The main wheel sits on top of a toy robot's upright main shaft. It takes the motor's drive and passes part of it on to the arms.

Datum: your lower face, which runs 0.1 mm above a fixed bush. A second axis stands 11.65 mm away. On it, an acetal pinion (10 teeth, module 0.5, 20 degrees, shifted +0.35) has its teeth from −0.5 to 3.4 mm. It drives you, slowed 3.6 times. Above it, an acetal wheel with 36 unshifted teeth, 19 mm across, lies from 3.7 to 6.2 mm. You drive that one, again slowed 3.6 times.

The shaft is 2.0 mm steel, knurled to 2.08 mm, and ends at 5.2 mm. A cover above has a 3.3 mm bearing hole from 6.4 to 9.1 mm. You carry up to 18 mN m at about 510 rpm, greased, in room air.

Two reductions of 3.6 from 10 teeth call for a 36-tooth wheel and a 10-tooth pinion. Moulded as one piece they need no key between them.

The wheel is 2.5 mm thick. It overlaps the 36-tooth neighbour in plan, and this leaves 1.2 mm between them. Its teeth see only 18/9 = 2 N. The pinion above runs up to 6.2 mm, so it meets the neighbour's full width; it is shifted by 0.35, which leaves 1.1 mm of wall over the bore.

The bore is blind and ends at 5.2 mm. Pressed on until the shaft bottoms, the wheel is at its height. Above the closed end the gear carries its own journal, 3.15 mm across.

Both neighbours are acetal, so this gear is nylon, PA6. Nylon swells in room air, hence 0.15 mm of play in the cover. The steps only get narrower upward, so a plain two-part mould makes it.

The model, in FreeCAD:

```python
"""Main wheel. 36 teeth, with a 10-tooth pinion on top that drives the dance wheel, and a spigot that runs in the cover."""

import math
import FreeCAD as App
import Part
from FreeCAD import Vector

MODULE, PRESSURE_ANGLE, PINION_SHIFT, BACKLASH = 0.5, 20, 0.35, 0.06
STEP_TEETH = 10
WHEEL_TEETH = 36
WHEEL_T = 2.5
BORE_FLOOR = 1
PRESSED_D = 1.95
MAIN_WHEEL_Z = 37.4
DANCE_WHEEL_Z = 41.1
GEAR_TOP = DANCE_WHEEL_Z + WHEEL_T
MAIN_BEARING_D = 3.3
JOURNAL_PLAY = 0.15
MAIN_SPIGOT_D = MAIN_BEARING_D - JOURNAL_PLAY
COVER_TOP = 46.5


def involute(angle):
    return math.tan(angle) - angle


def half_tooth(teeth, shift, r):
    """Half the angle that a tooth takes at radius r."""
    alpha, pitch = math.radians(PRESSURE_ANGLE), MODULE * teeth / 2
    thick = MODULE * (math.pi / 2 + 2 * shift * math.tan(alpha)) - BACKLASH
    return thick / 2 / pitch + involute(alpha) - involute(math.acos(min(pitch * math.cos(alpha) / r, 1)))


def spur(teeth, shift, z):
    """The face of a spur gear at height z."""
    pitch = MODULE * teeth / 2
    root, tip = pitch - MODULE * (1.2 - shift), pitch + MODULE * (0.85 + shift if shift else 1)
    foot = max(root, pitch * math.cos(math.radians(PRESSURE_ANGLE)))
    edges = []
    for k in range(teeth):
        def on(r, way, tooth=k):
            angle = 2 * math.pi * tooth / teeth + way * half_tooth(teeth, shift, r)
            return Vector(r * math.cos(angle), r * math.sin(angle), z)
        if foot > root:
            edges.append(Part.LineSegment(on(root, -1), on(foot, -1)).toShape())
        edges += [Part.Arc(on(foot, -1), on((foot + tip) / 2, -1), on(tip, -1)).toShape(),
                  Part.LineSegment(on(tip, -1), on(tip, 1)).toShape(),
                  Part.Arc(on(tip, 1), on((foot + tip) / 2, 1), on(foot, 1)).toShape()]
        if foot > root:
            edges.append(Part.LineSegment(on(foot, 1), on(root, 1)).toShape())
        edges.append(Part.LineSegment(on(root, 1), on(root, -1, (k + 1) % teeth)).toShape())
    return Part.Face(Part.Wire(edges))


def gear_bore(d, start, end):
    """A bore with a lead-in at its lower end."""
    lead_in = Part.makeCone(d / 2 + 0.2, d / 2, 0.3, Vector(0, 0, start))
    return lead_in.fuse(Part.makeCylinder(d / 2, end - start - 0.3, Vector(0, 0, start + 0.3))).removeSplitter()


POINT = 0.3

top, end, r = GEAR_TOP - MAIN_WHEEL_Z, COVER_TOP - MAIN_WHEEL_Z, MAIN_SPIGOT_D / 2
wheel = spur(WHEEL_TEETH, 0, 0).extrude(Vector(0, 0, WHEEL_T))
pinion = spur(STEP_TEETH, PINION_SHIFT, WHEEL_T).extrude(Vector(0, 0, top - WHEEL_T))
spigot = Part.makeCylinder(r, end - POINT - top, Vector(0, 0, top))
spigot_point = Part.makeCone(r, r - POINT, POINT, Vector(0, 0, end - POINT))

gear = wheel.multiFuse([pinion, spigot, spigot_point]).removeSplitter()
gear = gear.cut(gear_bore(PRESSED_D, 0, top - BORE_FLOOR)).removeSplitter()

result = gear
Part.show(result)
```
